Inside each tubular arm of a drone, three motor leads have to pass a bolt that crosses the tube. Vibration would rub them through on its thread. Design the small part that keeps the two apart.
- Tube bore 21.96 mm. The bolt is M4, square to the tube and through its axis, in 4.2 mm holes in both walls.
- The nearest tube end is 8.5 mm from the bolt's axis.
- Leads are 3.5 mm thick, with 4 mm contacts already fitted. They are threaded through one by one.
- The part stays in place when the bolt is taken out.
- Forces are only those of the leads' own weight and vibration; up to 40 °C outside.
- Quantity: 3,200 a year.

A sleeve round the bolt does the job, and a ring holds the sleeve in place. As one piece this is a tube crossing a tube, awkward to machine and in need of side cores in a mould. I print it in PA12 powder, which needs no supports.

The ring is 21.5 mm across, with a 1 mm wall. It is 8 mm long, so it ends 4.5 mm short of the tube's end. The cross sleeve is 7 mm outside with a 4.6 mm bore, which gives the M4 bolt 0.3 mm all round. Its ends follow the ring's curve so that it slides into the tube.

Powder printing sets the ring's size, as it holds about ±0.3 mm. A ring drawn at 21.8 mm, for a thin glue line, can come out at 22.1 mm, 0.14 mm over the bore. Drawn at 21.5 mm, the largest comes out at 21.8 mm and still goes in, with 0.16 mm to spare. The smallest is 21.2 mm, so I bond the rings with a gap-filling epoxy, which must fill up to 0.4 mm all round.

On each side of the sleeve 6.25 mm remains, enough for the contacts one at a time. For gluing, a pin through the tube's holes and the sleeve lines it up.

The part in build123d (millimetres):

```python
"""Lead guide. It is bonded into the tube on a pin through the cross holes. The cross bolt runs in its sleeve, and the leads pass on either side."""

from build123d import *

GUIDE_D, GUIDE_L, GUIDE_WALL, GUIDE_SLEEVE_D, GUIDE_BORE = 21.5, 8, 1, 7, 4.6

with BuildPart() as part:
    Cylinder(GUIDE_SLEEVE_D / 2, GUIDE_D)
    Cylinder(GUIDE_D / 2, GUIDE_L, rotation=(0, 90, 0), mode=Mode.INTERSECT)
    with BuildSketch(Plane.YZ):
        Circle(GUIDE_D / 2)
        Circle(GUIDE_D / 2 - GUIDE_WALL, mode=Mode.SUBTRACT)
    extrude(amount=GUIDE_L / 2, both=True)
    Cylinder(GUIDE_BORE / 2, 2 * GUIDE_D, mode=Mode.SUBTRACT)

result = part.part
```
